- Anchors the tether of a hanging robot inside its tether head.
- Datum: the head's inner ceiling, z = 0, down negative.
- Tether: 8 mm, aramid-reinforced, comes down through an 11.5 mm hole in the ceiling. Its fibres can be freed from the sheath, but lose strength when clamped hard.
- An antenna lead of 1.13 mm runs beside it, 4.7 mm from the axis.
- Head: 33 mm bore. It is screwed on last and turns round this part, while tether and leads stand still.
- Below, at z = -33, lies a radio unit. The tether's 5 mm core has to reach it and needs some slack there.
- Load: 270 N upward pull, for hours.
- Dust, -20 °C.
- 5 a year.

Aramid can't be clamped hard without harm, so the fibres are potted in a taper that tightens under load. The bore narrows upward from 17 to 11.5 mm over 21 mm. Pull wedges the resin into it. Even with no bond, the narrowing offers 123 mm², which 270 N loads with 2.2 MPa.

The last 2 mm stay at 11.5 mm, in line with the hole in the ceiling. They pass the tether and the antenna lead, which reaches 5.3 mm from the axis.

I turn the part from 6061 bar and bore the cone from below. It is a plain cylinder of 32.8 mm outside, without thread or key. The head can thus turn round it and twist nothing. The top face presses on the ceiling with 270 N over about 690 mm², only 0.4 MPa.

Below the cone, a room of 24 mm across and 9.7 mm high takes the slack of the core. The part ends 0.3 mm above the radio unit and doesn't press on it.

CAD program (OpenSCAD, mm):

```openscad
// Tether cone. Z points up as in the brief, but the head's inner ceiling lies at z = 510 here.

$fn = 96;

FINE = 1;  // pitch of all fine threads

SHADE_TOP = 385;
HEAD_THREAD = 34;
HEAD_ROOM_TOP = 510;
HEAD_FILL = HEAD_THREAD - FINE - 0.2;
HEAD_FILL_CHAMFER = 0.5;
NECK_END = SHADE_TOP + 9;
WELL_D = 24;
ACCESS_POINT = [NECK_END, 477];

// the tether's aramid is fanned out and potted in this cone
CONE_START = ACCESS_POINT[1] + 0.3;
CONE_MOUTH = 487;
CONE_D = 17;
CONE_THROAT = 11.5;

// Outer and inner corners [diameter, z], both from the bottom up
OUTER = [
    [HEAD_FILL - 2 * HEAD_FILL_CHAMFER, CONE_START],
    [HEAD_FILL, CONE_START + HEAD_FILL_CHAMFER],
    [HEAD_FILL, HEAD_ROOM_TOP - HEAD_FILL_CHAMFER],
    [HEAD_FILL - 2 * HEAD_FILL_CHAMFER, HEAD_ROOM_TOP]
];
CONE = [
    [CONE_D, CONE_MOUTH],
    [CONE_THROAT, HEAD_ROOM_TOP - 2],
    [CONE_THROAT, HEAD_ROOM_TOP]
];
INNER = concat([[WELL_D, CONE_START], [WELL_D, CONE_MOUTH]], CONE);

// The face that is revolved about Z.
module half_section(outer, inner) {
    polygon([
        for (p = outer) [p[0] / 2, p[1]],
        for (k = [len(inner) - 1 : -1 : 0]) [inner[k][0] / 2, inner[k][1]]
    ]);
}

module tether_cone() {
    rotate_extrude() half_section(OUTER, INNER);
}

tether_cone();
```
